Each load leg of our pallet stacker has two upright steel bars, 56 mm high, one 25.4 and one 12.7 mm thick, with 89.2 mm between them. They run out level from a wall plate. An 80 mm load wheel turns between them, its axle 924 mm from the wall.

The bars need joining between wall and wheel, so that the leg works as one beam. Two of your parts go into each leg, and must stay within the bars' height: a fork passes 2.6 mm above them, and the floor is 16 mm below.

The worst load is 7.85 kN upward at the axle, with the leg held at the wall. Indoor use. We need 1600 a year.

The moment at the wall is 7.85 x 0.924 = 7.25 kN m. The bars alone have a section modulus of 38.1 x 56²/6 = 19,900 mm³ and would see 364 MPa, more than S355 bears. Metal helps most at the top and bottom, so one plate lies flush with each. At 12.7 mm thick they bring the stress down to 123 MPa.

I use S355, as in a beam like this the plates work as hard as the bars' edges. Each is a plain laser-cut rectangle, 89.2 mm wide to fill the gap and be welded along both sides. It is 866 mm long without a break. That ends it 58 mm short of the axle and 18 mm clear of the tyre, where little bending is left.

CAD program (OpenSCAD, mm):

```openscad
// Leg web. Two close each leg to a box, flush with its top and underside, without a break from bulkhead to wheel.

$fn = 96;

T13 = 12.7;
STEER_Y = 187;
WHEELBASE = 991;
AXLE_Y = STEER_Y + WHEELBASE;
WALL_BACK = 254;  // where the body ends and the mast begins
LEG_GAP = 89.2;
WHEEL_ROOM = 58;

translate([-LEG_GAP / 2, 0, 0])
    cube([LEG_GAP, AXLE_Y - WHEEL_ROOM - WALL_BACK, T13]);
```
